A hinged strap clamps a vehicle's jack to its bracket and steadies the wrench lying beside the hinge. Datum: the hinge pin's axis; y runs across towards the closing bolt, z away from the fender, in mm.

Requirements:
- Turn on a 5 mm pin in a 13 mm gap between fixed curls.
- Open by at least 120° and lie back on the fender, at z = −9.
- Hold a jack 60 round or 50 × 50, seated at z = −1.5 and centred on y = 79.5.
- When shut, press on a 12.7 mm wrench shank at y = 11.5, z = −0.2, which has rubber on its far side.
- Take an M8 swing bolt pivoted at y = 147.5, z = 8, with a 15 mm washer. It pulls 500 N, at most 875. A slack nut must not slide off.
- With no jack, close on the 10 mm curls round the bolt's pivot.
- Outdoor use, 50,000 a year.

The jack sits between hinge and bolt, so the strap is a beam bent over it. On the round jack the bolt pulls about 49 mm outside the nearer contact: 500 × 49 ≈ 25 N m. A flat 23 × 2.5 mm strip would see about 1000 MPa. A rib 7.5 mm deep, pressed outward, brings that to an estimated 190 MPa in S355.

Two straight flanks, at about 41° and 46° to the fender on the round jack, centre it. The neck narrows to 12 mm to enter the hinge gap and is cranked by 32° towards the wrench, so that closing presses the shank into its rubber. The knuckle's bore is 5.4 mm, which leaves play after painting.

The fork's slot is 10 mm wide and open-ended, so the bolt swings in with its nut on. The tips turn up by 30° to hold a slack washer.

A progressive die cuts the outline and curls the knuckle; a form tool then presses arch and rib. The rib's sloping walls and round ends let it draw clear.

The model, in FreeCAD:

```python
"""Strap.

The origin lies on the hinge pin's axis, which runs along Y. The first leg runs along X;
the inside of the arch, which faces the fender when shut, is toward +Z.
HINGE_Y, HINGE_Z, PIVOT_Y and PIVOT_Z are places on the bracket instead: Y from the
jack's middle toward the hinge, Z from the fender outward.
"""

import FreeCAD as App
import Part
from FreeCAD import Vector
from math import asin, copysign, cos, degrees, hypot, radians, sin

T, BEND_R = 2.5, 2.5
OUTER_R = BEND_R + T
CORNER_R, NOTCH_R = 1.25, 2
PIN_D = 5
PIN_PLAY = 0.4
TIGHT_R, LOOSE_R = PIN_D / 2, (PIN_D + PIN_PLAY) / 2
CURL = 295
HINGE_Y = 79.5
HINGE_Z = 9
PIVOT_Y = -68
PIVOT_Z = 17
STRAP_W, NECK_W, NECK_L = 23, 12, 6
NECK_CRANK = 32  # the neck leaves the knuckle on the wrench's side; shut, it presses the shank down and into its rubber
FORK_SLOT, SLOT_CLEAR = 10, 4.5  # width, and from the bolt's axis to the slot's end
ARCH_R = 15
RIB_H, RIB_CROWN, RIB_SLOPE = 7.5, 2, 60
RIB_START, RIB_END = 10.5, 1  # centres of its round ends, past the neck's crank and past the last bend of the arch
STRAP_TILT = 24  # in the form tool, so that both ends of the rib draw clear; it shaves shoulders and slot at this slant


def ramp(height, slope):
    """The straight between the two bends of a step."""
    return (height - (BEND_R + OUTER_R) * (1 - cos(radians(slope)))) / sin(radians(slope))


NECK = [(0, NECK_CRANK, BEND_R), (NECK_L, -CURL, LOOSE_R)]  # from the arch back to the knuckle
ARCH = [(76, 20, ARCH_R), (9, 67, ARCH_R), (33.5, -42, ARCH_R)]  # its flanks centre a jack 60 mm round, or 50 wide and 50 high, on its seat
FORK = [(28.5, -30, 1.5 * T), (3, 0, 0)]  # about level when shut on the jack; the turned tips keep a slack nut on it
RIB = [(RIB_CROWN / 2, RIB_SLOPE, BEND_R), (ramp(RIB_H, RIB_SLOPE), -RIB_SLOPE, BEND_R)]
# the whole rib, from edge to edge
FULL_RIB = [
    (0, -RIB_SLOPE, BEND_R),
    (ramp(RIB_H, RIB_SLOPE), RIB_SLOPE, BEND_R),
    (RIB_CROWN, RIB_SLOPE, BEND_R),
    (ramp(RIB_H, RIB_SLOPE), -RIB_SLOPE, BEND_R),
]


def middle_line(legs, start=(0, T / 2)):
    """The middle line of a bent section that sets off along +X.

    A list of lines (two stops) and arcs (three stops); a stop is x, y, heading.
    """
    x, y = start
    way = 0
    pieces = []
    for straight, angle, radius in legs:
        if straight:
            end = (x + straight * cos(way), y + straight * sin(way), way)
            pieces.append([(x, y, way), end])
            x, y, way = end
        if angle:
            r = copysign(radius + T / 2, angle)
            arc = []
            for turn in (0, radians(angle) / 2, radians(angle)):
                to = way + turn
                arc.append((x + r * (sin(to) - sin(way)), y - r * (cos(to) - cos(way)), to))
            pieces.append(arc)
            x, y, way = arc[-1]
    return pieces


def beside(stop, shift):
    """The point at a distance to the left of a stop, in the XZ plane."""
    x, y, way = stop
    return Vector(x - shift * sin(way), 0, y + shift * cos(way))


def draw(pieces, shift=0):
    """The edges along the pieces, at a distance to their left."""
    edges = []
    for piece in pieces:
        points = [beside(stop, shift) for stop in piece]
        if len(points) == 2:
            edges.append(Part.LineSegment(*points).toShape())
        else:
            edges.append(Part.Arc(*points).toShape())
    return edges


def section(line):
    """The face of sheet metal along its middle line."""
    back = [piece[::-1] for piece in reversed(line)]
    first, last = line[0][0], line[-1][-1]
    edges = draw(line, -T / 2)
    edges.append(Part.LineSegment(beside(last, -T / 2), beside(last, T / 2)).toShape())
    edges += draw(back, T / 2)
    edges.append(Part.LineSegment(beside(first, T / 2), beside(first, -T / 2)).toShape())
    return Part.Face(Part.Wire(edges))


def bent(legs, width, root, heading, rounded=False):
    """A bent strip whose underside sets off level from root, toward heading."""
    line = middle_line(legs)
    strip = section(line).translated(Vector(0, width / 2, 0)).extrude(Vector(0, -width, 0))
    if rounded:
        x, z, _ = line[-1][-1]
        tip = Vector(x, 0, z)
        free_end = min(strip.Faces, key=lambda face: face.CenterOfMass.distanceToPoint(tip))
        corners = [edge for edge in free_end.Edges if edge.BoundBox.YLength < width / 2]
        strip = strip.makeFillet(CORNER_R, corners)
    return strip.rotated(Vector(0, 0, 0), Vector(0, 0, 1), heading).translated(root)


def tilted(at, angle):
    """A plane across the strap that climbs along X."""
    return App.Placement(Vector(at[0], 0, at[1]), App.Rotation(Vector(0, 1, 0), -angle))


crank_x, crank_y, crank = middle_line([(NECK_L, NECK_CRANK, BEND_R)], (0, LOOSE_R + T / 2))[-1][-1]
crank_end = (crank_x * cos(crank) + crank_y * sin(crank), crank_y * cos(crank) - crank_x * sin(crank))
STRAP_ROOT = Vector(crank_end[0], 0, crank_end[1] - T / 2)
RIB_W = 2 * middle_line(RIB)[-1][-1][0]
FORK_ANGLE = sum(angle for _, angle, _ in ARCH)
fork_root = middle_line(ARCH, crank_end)[-1][-1]
FORK_PLANE = tilted(fork_root, FORK_ANGLE)
span_y, span_z = PIVOT_Y - HINGE_Y, PIVOT_Z - HINGE_Z
hinge_from_fork = FORK_PLANE.inverse().multVec(Vector(0, 0, 0))
offset_angle = asin((TIGHT_R + 1.5 * T - hinge_from_fork.z) / hypot(span_y, span_z))
SLOT_END = hinge_from_fork.x + hypot(span_y, span_z) * cos(offset_angle) - SLOT_CLEAR


def ribbed_arch(width, rounded=False):
    """Arch and fork, with the rib pressed outward along the middle."""
    (first, angle, radius), *others = ARCH
    rib_root = (crank_end[0] + RIB_START, crank_end[1])
    line = middle_line([(first - RIB_START, angle, radius), *others, (RIB_END, 0, 0)], rib_root)
    path = Part.Wire(draw(line))
    # sections are drawn in XZ; these set them square across the path
    across = App.Placement(Vector(0, 0, 0), App.Rotation(Vector(0, 0, 1), 90))
    start, end = (
        tilted((x, z), degrees(way)) * across
        for x, z, way in (line[0][0], line[-1][-1])
    )
    half_rib = middle_line(RIB, (0, -RIB_H))
    arch = bent(ARCH + FORK, width, STRAP_ROOT, 0, rounded)
    # the flat metal gives way to the rib
    gap = Part.makePolygon([
        Vector(-RIB_W / 2, 0, -T),
        Vector(RIB_W / 2, 0, -T),
        Vector(RIB_W / 2, 0, T),
        Vector(-RIB_W / 2, 0, T),
        Vector(-RIB_W / 2, 0, -T),
    ])
    gap.Placement = start
    arch = arch.cut(path.makePipeShell([gap], True, False))
    for plane in (start, end):
        round_gap = Part.makeCylinder(RIB_W / 2, 2 * T, Vector(0, 0, -T))
        round_gap.Placement = plane
        arch = arch.cut(round_gap)
    # the rib and its round ends
    rib = section(middle_line(FULL_RIB, (-RIB_W / 2, 0)))
    rib.Placement = start
    arch = arch.fuse(path.makePipeShell([rib.OuterWire], True, False))
    for plane, up in ((start, 1), (end, -1)):
        round_end = section(half_rib).revolve(Vector(0, 0, 0), Vector(0, 0, up), 180)
        round_end.Placement = plane
        arch = arch.fuse(round_end)
    return arch


shoulder = tilted(crank_end, STRAP_TILT)
strap = ribbed_arch(STRAP_W, rounded=True)
# neck and knuckle
strap = strap.fuse(bent(NECK, STRAP_W, STRAP_ROOT, 180))
for side in (1, -1):
    notch = Part.makeBox(
        STRAP_W,
        STRAP_W,
        2 * NECK_W,
        Vector(-STRAP_W, side * (NECK_W + STRAP_W) / 2 - STRAP_W / 2, -NECK_W),
    )
    notch = notch.makeFillet(NOTCH_R, [edge for edge in notch.Edges if edge.BoundBox.ZLength > NECK_W])
    notch.Placement = shoulder
    strap = strap.cut(notch)
# open slot for the bolt
slot_r = FORK_SLOT / 2
near, far = SLOT_END + slot_r, SLOT_END + FORK[0][0] - slot_r
slot = Part.Face(Part.Wire([
    Part.LineSegment(Vector(near, -slot_r, T / 2), Vector(far, -slot_r, T / 2)).toShape(),
    Part.Arc(
        Vector(far, -slot_r, T / 2), Vector(far + slot_r, 0, T / 2), Vector(far, slot_r, T / 2)
    ).toShape(),
    Part.LineSegment(Vector(far, slot_r, T / 2), Vector(near, slot_r, T / 2)).toShape(),
    Part.Arc(
        Vector(near, slot_r, T / 2), Vector(near - slot_r, 0, T / 2), Vector(near, -slot_r, T / 2)
    ).toShape(),
]))
slot.Placement = FORK_PLANE
draw_way = shoulder.Rotation.multVec(Vector(0, 0, 1))
slot = slot.translated(draw_way * -FORK_SLOT)
strap = strap.cut(slot.extrude(draw_way * (2 * FORK_SLOT)))

result = strap.removeSplitter()
Part.show(result)
```
